This body is the wrist half of a pneumatic robot tool changer, its 7 bar cylinder and, on two flats, a seat for modules; 400 a year. Measured from the mating face, with angles as seen on it, a steel flange 146.94 mm across fills the first 14.5 mm, a 100 mm piston seal runs between 24 and 46 mm, and a cover 145.94 mm across closes the rear at 53.5 mm, all clamped by ten M10 wrist screws on a 125 mm circle, every 30° except 0° and 180°. Pin sleeves of 18 mm at radius 92.2 mm, 49° and 223°, take 10.9 kN sideways; rubber seals 23.4 and 18.9 mm wide sit at radius 86.3 mm, for G1/2 ports at 31°, 154°, 206° and 334° and G3/8 ports at 14°, 136°, 172°, 188° and 356°; two G1/8 ports feed the cylinder, and 4 mm sensors look in at 18.9 and 50.5 mm. Four M6 screws hold the flange and four M5 screws the cover, at 15°, 105°, 195° and 285° on the 125 mm circle; a 4 mm dowel at radius 68 mm, 172.5°, clocks the flange, a 10 mm dowel on the 125 mm circle at 0° clocks the wrist, and the mating face keeps a pocket at 315° for a ready-to-lock sensor.

Everything here hangs on a robot's arm, so the body is 7075-T6 aluminium. It is turned from bar, milled, drilled round its rim on an indexer, and black anodised.

The cylinder is bored straight into it, which saves a liner. Its 100 mm bore opens to 101 mm at the rear, with a 20° ramp. The rear sensor hole and port open into this relief, and the front ones lie ahead of the seal's travel, so the seal never rubs over a hole's edge.

The outline comes from the G1/2 lines: 86.3 mm to the passage's centre, 6 mm to its side, 14 mm of thread and a 1.6 mm spot face make 216 mm across. The ports lie 18.5 mm from the back, where their 35 mm spot faces just stay on the rim.

The larger seals' bores start 1.3 mm outside the flange's recess. The sensors sit in a pocket open to the rim and back. Two flats, 174.6 mm apart, carry M4 threads and dowel holes.

The part in FreeCAD (millimetres):

```python
"""Master body."""

from math import cos, radians, sin, tan

import FreeCAD as App
import Part
from FreeCAD import Vector

M3, M4, M5, M6 = (3, 0.5, 2.5), (4, 0.7, 3.3), (5, 0.8, 4.2), (6, 1, 5)
G1_8, G3_8, G1_2 = (9.728, 0.907, 8.8), (16.662, 1.337, 15), (20.955, 1.814, 19)  # ISO 228 pipe threads
DRILL_POINT = 140
EDGE, LEAD = 0.3, 0.5  # broken edge, lead-in chamfer
REAM_STOCK, CHIP_ROOM = 0.2, 1  # a reamed blind hole ends in its pilot
DOWEL_PRESS = 0.02  # an m6 dowel is pressed into a hole reamed so much under
BODY_D, FLATS = 216, 174.6
MASTER_T = 55
FACE_CHAMFER = 1
SEAT_D = 147
NOTCH_ANGLES, NOTCH_W, NOTCH_R, NOTCH_DEPTH = (0, 145, 215), 3, 107.2, 4  # teaching marks
CLOCK_R = 68
CLOCK_A = 172.5
CLOCK_D = 4
CLOCK_SEAT_DEPTH = 7
BOLT_R, BOLT_D = 62.5, 10.6
BOLT_ANGLES = [a for a in range(0, 360, 30) if a % 180]
DOWEL_ANGLES = (0, 180)
DOWEL_D = 10
DOWEL_DEPTH = 12
MODULE_X = (-57, -25, -7, 7, 25, 57)
MODULE_TOP, MODULE_PITCH = 5, 9
MODULE_THREAD, MODULE_DRILL, MODULE_DOWEL_D, MODULE_DOWEL_DEPTH = 6.5, 7.7, 4, 6.7  # all end short of the pin seats
LINE_R, PORT_FROM_BACK, PORT_END_R, PORT_MOUTH = 86.3, 18.5, 83, 0.5
LARGE = dict(angles=(31, 154, 206, 334), thread=G1_2, thread_depth=14, spot_d=35, spot_depth=1.6, passage_d=12,
             bushing_d=23)
SMALL = dict(angles=(14, 136, 172, 188, 356), thread=G3_8, thread_depth=12, spot_d=25, spot_depth=0.9, passage_d=8.5,
             bushing_d=18.5)
LINES = (LARGE, SMALL)
BUSHING_DEPTH = 9.5
PIN_R, PIN_ANGLES = 92.2, (49, 223)
SLEEVE_HEAD_D, SLEEVE_HEAD_PLAY, SLEEVE_SUNK = 22.2, 0.2, 0.1  # pin seats stop on their heads
SLEEVE_HEAD_T = 2
SLEEVE_D = 18
SLEEVE_DEPTH = 16
STUD_THREAD = 12
FLANGE_T = 14.5
FLANGE_SCREW_ANGLES = (15, 105, 195, 285)
FLANGE_THREAD, FLANGE_DRILL = 14, 17
BORE_D = 100
STROKE = 22
MOUTH_D, MOUTH_L, MOUTH_RAMP = 101, 5.2, 20  # the rear holes open into this relief, which the piston's O-ring passes without touching
END_GAP = 0.3
COVER_D = 146
COVER_SUNK = 1.5
COVER_THREAD = 12
COVER_DRILL = 15
UNLOCK_PORT_A, UNLOCK_PORT_Z = SMALL["angles"][-1], -18  # the unlock port runs parallel to the air line beside it, under the test plug
LOCK_PORT_A, LOCK_PORT_Z, LOCK_PORT_LIFT, LOCK_SLANT = 45, -45.4, 1, 5  # the lock port lies where a socket reaches its fitting, and slants back into the relief
AIR_SPOT_D, AIR_SPOT_DEPTH = 16.5, 2.1  # seat of an ISO 1179-1 G1/8 port; it takes a fitting's hexagon up to 14 across flats
AIR_THREAD, AIR_DRILL, FEED_D, FEED_L = 8, 12.5, 4.5, 60.2
PLUG_R = 77.3
PLUG_A = 347
PLUG_THREAD = 7
SENSOR_A = 315
READY_R, READY_W, READY_DEPTH, READY_KINK_R, READY_SCREW_R = 79, 10.8, 5, 92, 99
READY_CORNER_D, READY_CORNER_SET, READY_FLARE_Y, READY_BLEND = 3, 0.8, -83, 4
REAR_Z = -50.5  # level of the unlock sensor
LOCK_ON = 17.9
POCKET_A, POCKET_R, POCKET_W, POCKET_TOP, POCKET_CORNER = 316, 93, 25, -12.5, 5.5  # open to the rim and to the back
SENSOR_HOLE = 4.3
SENSOR_SCREW_Y = 7.5
M3_THREAD = 7
M3_DRILL = 8.5
SENSOR_GLAND_D = 6.6
SENSOR_GLAND_DEPTH = 0.75
BODY_R = BODY_D / 2
CYLINDER_END = COVER_SUNK - MASTER_T
MOUTH_END = CYLINDER_END + MOUTH_L
RAMP_END = MOUTH_END + (MOUTH_D - BORE_D) / 2 / tan(radians(MOUTH_RAMP))
POCKET_END = -MASTER_T - POCKET_CORNER - 1
POCKET_Z, POCKET_L = (POCKET_TOP + POCKET_END) / 2, POCKET_TOP - POCKET_END
RIM_FRONT = -FLANGE_T - END_GAP - STROKE
FRONT_Z = RIM_FRONT + LOCK_ON


def polar(radius, angle):
    return radius * cos(radians(angle)), radius * sin(radians(angle))


def on_face(radius, angles, z=0):
    return [App.Placement(Vector(*polar(radius, a), z), App.Rotation()) for a in angles]


def on_back(radius, angles, z):
    return [App.Placement(Vector(*polar(radius, a), z), App.Rotation(Vector(1, 0, 0), 180)) for a in angles]


def on_rim(radius, angle, z):
    """A place whose z points outward and whose x lies along the changer's axis."""
    axis, outward = Vector(0, 0, 1), Vector(*polar(1, angle), 0)
    return App.Placement(Vector(*polar(radius, angle), z), App.Rotation(axis, outward.cross(axis), outward, "ZXY"))


def on_flat(side, spots):
    return [App.Placement(Vector(x, side * FLATS / 2, z), App.Rotation(Vector(1, 0, 0), -90 * side)) for x, z in spots]


def shifted(place, y):
    return place * App.Placement(Vector(0, y, 0), App.Rotation())


def placed(shape, places):
    """A copy of the shape at each place."""
    return [shape.transformed(place.toMatrix()) for place in places]


def module_spots(*rows):
    return [(x, -MODULE_TOP - row * MODULE_PITCH) for row in rows for x in MODULE_X]


def polygon(points):
    return Part.Face(Part.makePolygon([*points, points[0]]))


def round_piece(profile):
    """A round piece about the z axis, from the corners of its half section as (radius, z)."""
    return polygon([Vector(r, 0, z) for r, z in profile]).revolve(Vector(0, 0, 0), Vector(0, 0, 1), 360)


def hole(*steps, mouth=0, point=True):
    """The room of a hole down from z = 0: (diameter, depth) of each step, a chamfer at its mouth, the drill's point."""
    points, top = [(0, 0), (steps[0][0] / 2 + mouth, 0)], -mouth
    for d, depth in steps:
        points += [p for p in ((d / 2, top), (d / 2, -depth)) if p != points[-1]]
        top = -depth
    points.append((0, top - point * steps[-1][0] / 2 / tan(radians(DRILL_POINT / 2))))
    return round_piece(points)


def tapped(thread, depth, drilled, mouth=0):
    return hole((thread[0], depth), (thread[2], drilled), mouth=mouth)


def reamed(d, depth, mouth=EDGE):
    return hole((d, depth), (round(d - REAM_STOCK, 1), depth + CHIP_ROOM), mouth=mouth)


def port(line):
    """Spot face, pipe thread and drilling of a pass-through line."""
    spot, (major, _, core) = line["spot_depth"], line["thread"]
    drilling = hole((major, line["thread_depth"]), (core, BODY_R - PORT_END_R - spot), mouth=PORT_MOUTH)
    return hole((line["spot_d"], spot), point=False).fuse(drilling.translated(Vector(0, 0, -spot)))


def sleeve_seat(*steps):
    """Counterbore and press bore of a pin seat, and the hole that goes on from it."""
    head = SLEEVE_SUNK + SLEEVE_HEAD_T
    bore = hole(*((d, depth - head) for d, depth in ((SLEEVE_D, SLEEVE_DEPTH), *steps)), mouth=EDGE)
    return hole((SLEEVE_HEAD_D + SLEEVE_HEAD_PLAY, head), point=False).fuse(bore.translated(Vector(0, 0, -head)))


def notch():
    """The room of a teaching mark at angle 0, open to the rim."""
    r, end = NOTCH_W / 2, NOTCH_R + 2 * NOTCH_W
    tip = Part.Arc(Vector(NOTCH_R, r, 0), Vector(NOTCH_R - r, 0, 0), Vector(NOTCH_R, -r, 0)).toShape()
    sides = Part.makePolygon([Vector(NOTCH_R, -r, 0), Vector(end, -r, 0), Vector(end, r, 0), Vector(NOTCH_R, r, 0)])
    return Part.Face(Part.Wire([tip, *sides.Edges])).extrude(Vector(0, 0, -NOTCH_DEPTH))


def rim_profile(thickness):
    return [(BODY_R - EDGE, -thickness), (BODY_R, EDGE - thickness), (BODY_R, -FACE_CHAMFER), (BODY_R - FACE_CHAMFER, 0)]


def flats_outline(thickness):
    """What the two module flats leave of a body, seen along x."""
    half = [(r - BODY_R + FLATS / 2, z) for r, z in rim_profile(thickness)]
    return polygon([Vector(-BODY_D, y, z) for y, z in half + [(-y, z) for y, z in reversed(half)]])


def turned(point, angle):
    (x, y), (c, s) = point, polar(1, angle)
    return x * c - y * s, x * s + y * c


READY_FAR = BODY_R + READY_W
READY_KINK = turned((READY_KINK_R, -READY_W / 2), SENSOR_A)
READY_OUTLINE = [turned((READY_FAR, READY_W / 2), SENSOR_A), turned((READY_R, READY_W / 2), SENSOR_A),
                 turned((READY_R, -READY_W / 2), SENSOR_A), READY_KINK,
                 (READY_KINK[0], READY_FLARE_Y), (READY_KINK[0] + READY_W, READY_FLARE_Y - READY_W)]
READY_CORNERS = [turned((READY_R + READY_CORNER_SET, side * (READY_W / 2 - READY_CORNER_SET)), SENSOR_A) for side in (1, -1)]
SENSOR_PLACES = [on_rim(POCKET_R, POCKET_A, z) for z in (FRONT_Z, REAR_Z)]
POCKET_PLACE = on_rim(POCKET_R, POCKET_A, POCKET_Z)
SENSOR_SCREW_PLACES = [shifted(place, side * SENSOR_SCREW_Y) for place in SENSOR_PLACES for side in (1, -1)]
UNLOCK_PORT = shifted(on_rim(BODY_R, UNLOCK_PORT_A, UNLOCK_PORT_Z), PLUG_R * sin(radians(UNLOCK_PORT_A - PLUG_A)))
LOCK_PORT = on_rim(BODY_R + LOCK_PORT_LIFT, LOCK_PORT_A, LOCK_PORT_Z) * App.Placement(
    Vector(0, 0, 0), App.Rotation(Vector(0, 1, 0), LOCK_SLANT))
MASTER_PROFILE = [
    *rim_profile(MASTER_T), (SEAT_D / 2 + EDGE, 0), (SEAT_D / 2, -EDGE), (SEAT_D / 2, -FLANGE_T), (BORE_D / 2 + EDGE, -FLANGE_T), (BORE_D / 2, -FLANGE_T - EDGE),
    (BORE_D / 2, RAMP_END), (MOUTH_D / 2, MOUTH_END), (MOUTH_D / 2, CYLINDER_END + 2 * LEAD), (MOUTH_D / 2 + LEAD, CYLINDER_END), (COVER_D / 2, CYLINDER_END),
    (COVER_D / 2, EDGE - MASTER_T), (COVER_D / 2 + EDGE, -MASTER_T)]

# the rim's seam is turned to where a flat takes it away
body = round_piece(MASTER_PROFILE).rotated(Vector(0, 0, 0), Vector(0, 0, 1), 90)
body = body.common(flats_outline(MASTER_T).extrude(Vector(2 * BODY_D, 0, 0)))
body = body.cut([notch().rotated(Vector(0, 0, 0), Vector(0, 0, 1), a) for a in NOTCH_ANGLES])

# wrist screws, coupling screws, cover screws and dowels
body = body.cut(placed(Part.makeCylinder(BOLT_D / 2, MASTER_T), on_face(BOLT_R, BOLT_ANGLES, -MASTER_T)))
body = body.cut(placed(tapped(M6, FLANGE_THREAD, FLANGE_DRILL), on_face(BOLT_R, FLANGE_SCREW_ANGLES, -FLANGE_T)))
body = body.cut(placed(tapped(M5, COVER_THREAD, COVER_DRILL), on_back(BOLT_R, FLANGE_SCREW_ANGLES, CYLINDER_END)))
body = body.cut(placed(reamed(DOWEL_D - DOWEL_PRESS, DOWEL_DEPTH), on_back(BOLT_R, DOWEL_ANGLES, CYLINDER_END)))
body = body.cut(placed(reamed(CLOCK_D - DOWEL_PRESS, CLOCK_SEAT_DEPTH), on_face(CLOCK_R, [CLOCK_A], -FLANGE_T)))

# pin seats, with the stud's thread and a way for its key
seat = sleeve_seat((M6[0], SLEEVE_DEPTH + STUD_THREAD), (M6[2], MASTER_T))
body = body.cut(placed(seat, on_face(PIN_R, PIN_ANGLES)))

# pass-through lines
for line in LINES:
    passage = hole((line["bushing_d"], BUSHING_DEPTH), (line["passage_d"], MASTER_T - PORT_FROM_BACK), mouth=EDGE)
    body = body.cut(placed(passage, on_face(LINE_R, line["angles"])))
    body = body.cut(placed(port(line), [on_rim(BODY_R, a, PORT_FROM_BACK - MASTER_T) for a in line["angles"]]))

# lock and unlock ports, and the test tap of the unlock drilling
air_port = hole((AIR_SPOT_D, AIR_SPOT_DEPTH), (G1_8[0], AIR_SPOT_DEPTH + AIR_THREAD), (G1_8[2], AIR_DRILL))
body = body.cut(placed(air_port, [UNLOCK_PORT, LOCK_PORT]))
body = body.cut(placed(hole((FEED_D, FEED_L)), [UNLOCK_PORT, LOCK_PORT]))
body = body.cut(placed(tapped(M4, PLUG_THREAD, -UNLOCK_PORT_Z), on_face(PLUG_R, [PLUG_A])))

# pocket of the ready-to-lock sensor
pocket = polygon([Vector(x, y, 0) for x, y in READY_OUTLINE]).extrude(Vector(0, 0, -READY_DEPTH))
kink = Vector(*READY_KINK, -READY_DEPTH / 2)
pocket = pocket.makeFillet(READY_BLEND, [min(pocket.Edges, key=lambda e: e.CenterOfMass.distanceToPoint(kink))])
corners = [Part.makeCylinder(READY_CORNER_D / 2, READY_DEPTH, Vector(x, y, -READY_DEPTH)) for x, y in READY_CORNERS]
body = body.cut(pocket.multiFuse(corners).removeSplitter())
body = body.cut(placed(Part.makeCylinder(M3[0] / 2, 2 * READY_DEPTH), on_face(READY_SCREW_R, [SENSOR_A], -3 * READY_DEPTH)))

# pocket of the lock and unlock sensors
pocket = Part.makeBox(POCKET_L, POCKET_W, BODY_R - POCKET_R, Vector(-POCKET_L / 2, -POCKET_W / 2, 0))
pocket = pocket.makeFillet(POCKET_CORNER, [e for e in pocket.Edges if e.BoundBox.ZLength > 1])
body = body.cut(placed(pocket, [POCKET_PLACE]))
sensor_hole = hole((SENSOR_GLAND_D, SENSOR_GLAND_DEPTH), (SENSOR_HOLE, POCKET_R - BORE_D / 2 + 1))
body = body.cut(placed(sensor_hole, SENSOR_PLACES))
body = body.cut(placed(tapped(M3, M3_THREAD, M3_DRILL), SENSOR_SCREW_PLACES))

# module flats
for side in (1, -1):
    body = body.cut(placed(tapped(M4, MODULE_THREAD, MODULE_DRILL), on_flat(side, module_spots(0, 2))))
    body = body.cut(placed(reamed(MODULE_DOWEL_D, MODULE_DOWEL_DEPTH), on_flat(side, module_spots(1))))

result = body.removeSplitter()
Part.show(result)
```
